- Fixed arm of a bypass contactor: takes 410 A continuously from a busbar to a contact tip.
- Two face each other in each contactor, three contactors per soft starter: 18,000 a year.
- Datum, mm: h outward from the contactor's middle, x from its centreline.
- Busbar: 30 wide, flat from h 93.5 outward, with an M8 stud at h 110. The arm is clamped on its front.
- Silver tin oxide tip, 24 × 12, brazed to the arm's back, centred on h 19.
- Insulating deck along the arm's front, out to h 54, with 3.5 mm screws from behind at x ±7, h 47.
- The contactor, about 1 kg, has no other mount: its deck hangs on the two arms.
- The moving bridge presses the tip forward, toward the deck, with 67 N.
- The deck's guide for the moving carrier reaches h 6.4.
- Room: the arc cover's seat is 30.5 wide and 5.1 deep.

Continuous current sets the section. The arc cover's seat allows 30.5 × 5.1 mm, and the arm uses nearly all of it: 30 × 5 mm of ETP copper, or 410 / 150 = 2.7 A/mm². Beside the two 4 mm screw holes 110 mm² remain, which gives 3.7 A/mm².

The arm stays flat because the deck backs it. The bridge's 67 N push it against the deck, so the screws take none of that. They hold the arm in place and carry the contactor on its two arms: about 10 N on four screws.

It runs from h 11 to h 125. The inner end stands 2 mm past the tip, so the whole tip has copper behind it, and 4.6 mm short of the carrier's guide. The outer end overlaps the busbar by 31.5 mm round a 9 mm hole for the M8 stud.

A flat arm can be pierced and cropped from drawn bar, which suits 18,000 a year. The corners are cut by 2 mm. Silver plating follows once the tip is brazed on.

CAD program (build123d, mm):

```python
"""Fixed contact."""

from build123d import *

CLEAR = {3: 3.4, 4: 4.5, 5: 5.5, 8: 9, 10: 11, 12: 13.5}
BAR_W = 30
BAR_T = 5
BAR_CORNER = 2
JOINT_H = 110
CONTACT_FROM, CONTACT_TO, CONTACT_SCREW = 11, JOINT_H + 15, (7, 47)
CASE_HOLE = 4


def mirrored(half):
    """A whole outline from its right half."""
    return half + [(-x, y) for x, y in reversed(half) if x]


with BuildPart() as contact:
    with BuildSketch() as blank:
        with Locations((0, CONTACT_FROM)):
            Rectangle(BAR_W, CONTACT_TO - CONTACT_FROM, align=(Align.CENTER, Align.MIN))
        chamfer(blank.vertices(), BAR_CORNER)
        with Locations((0, JOINT_H)):
            Circle(CLEAR[8] / 2, mode=Mode.SUBTRACT)
        with Locations(*mirrored([CONTACT_SCREW])):
            Circle(CASE_HOLE / 2, mode=Mode.SUBTRACT)
    extrude(amount=BAR_T)

result = contact.part
```
